- Gives a soft sleeve a flat place to stick to, on the back of a robot's upper arm.
- Datum: the arm's axis at the middle of the shell; x sideways, y to the back, z up.
- Shell: its back is flat at y = 37 near z = 0, out to x = ±29.5, with openings that reach x = ±28. Two round lugs, 10 mm across, run from x = −9 to 9 at y = 42.5, z = ±34. An M3 × 16 screw passes along each, from its head at the −x end to a lock nut at the other. Both sit in hexagonal pockets, 5.8 mm across flats, with their floors at x = ±5.5.
- Sleeve: held by four hook-and-loop coins of 13 mm, at x = −9 and 25, z = −3.5 and 16.5.
- Load: the sleeve's weight, and a palm's push of 75 N.
- The lugs must not press into the sleeve.
- Ten a year; indoors.

The lugs are the highest points on the back, so the flat has to bridge them. A plate of 64 × 84 mm, 2 mm thick, lies with its inner face at y = 47.7, just 0.2 mm above the lugs. A hard push bends it onto them. Its outer edges are rounded where the film bears.

Two rails at x = ±28, each 3 mm wide and 24 mm high, rest with their outer halves on the shell beside its openings and stop the plate from rocking.

No new screws are needed. Two 4 mm ears reach down beside the lugs' −x ends and are caught under the heads of the screws already there, which only have to be longer: M3 × 25 in place of M3 × 16, because the ears cover the pockets and the heads move out from x = −5.5 to −13.

Plate, rails and ears are one piece of PA12, printed from powder. Milling the same shape would mean cutting most of a block away.

The part in build123d (millimetres):

```python
"""Sleeve saddle."""

from types import SimpleNamespace as Sizes
from build123d import *

BOTH = (-1, 1)
M3 = Sizes(d=3, pitch=0.5, core=2.5, clear=3.4, thread=6.5, drill=8)
SHELL_WAIST = (67, 74)
LUG = 10
LUG_LONG = 9
LUG_OUT = 42.5
LUG_AT = 34
SADDLE, SADDLE_THICK, SADDLE_OUT, SADDLE_ROUND, SADDLE_EAR = (64, 84), 2, LUG_OUT + LUG / 2 + 2.2, 6, 4
SADDLE_RAIL, SADDLE_RAIL_AT = (3, 24), 28

lugs = [(LUG_OUT, k * LUG_AT) for k in BOTH]
with BuildPart() as part:
    with BuildSketch(Plane.XZ.offset(-SADDLE_OUT)):
        RectangleRounded(*SADDLE, SADDLE_ROUND)
    extrude(amount=SADDLE_THICK)
    fillet(part.edges().group_by(Axis.Y)[-1], 1)
    with Locations(*[(i * SADDLE_RAIL_AT, SHELL_WAIST[1] / 2, 0) for i in BOTH]):
        Box(SADDLE_RAIL[0], SADDLE_OUT - SADDLE_THICK - SHELL_WAIST[1] / 2, SADDLE_RAIL[1], align=(Align.CENTER, Align.MIN, Align.CENTER))
    with BuildSketch(Plane.YZ.offset(-LUG_LONG)):
        with Locations(*lugs):
            Circle(LUG / 2 - 1)
            Rectangle(SADDLE_OUT - SADDLE_THICK - LUG_OUT, LUG - 2, align=(Align.MIN, Align.CENTER))
            Circle(M3.clear / 2, mode=Mode.SUBTRACT)
    extrude(amount=-SADDLE_EAR)

result = part.part
```
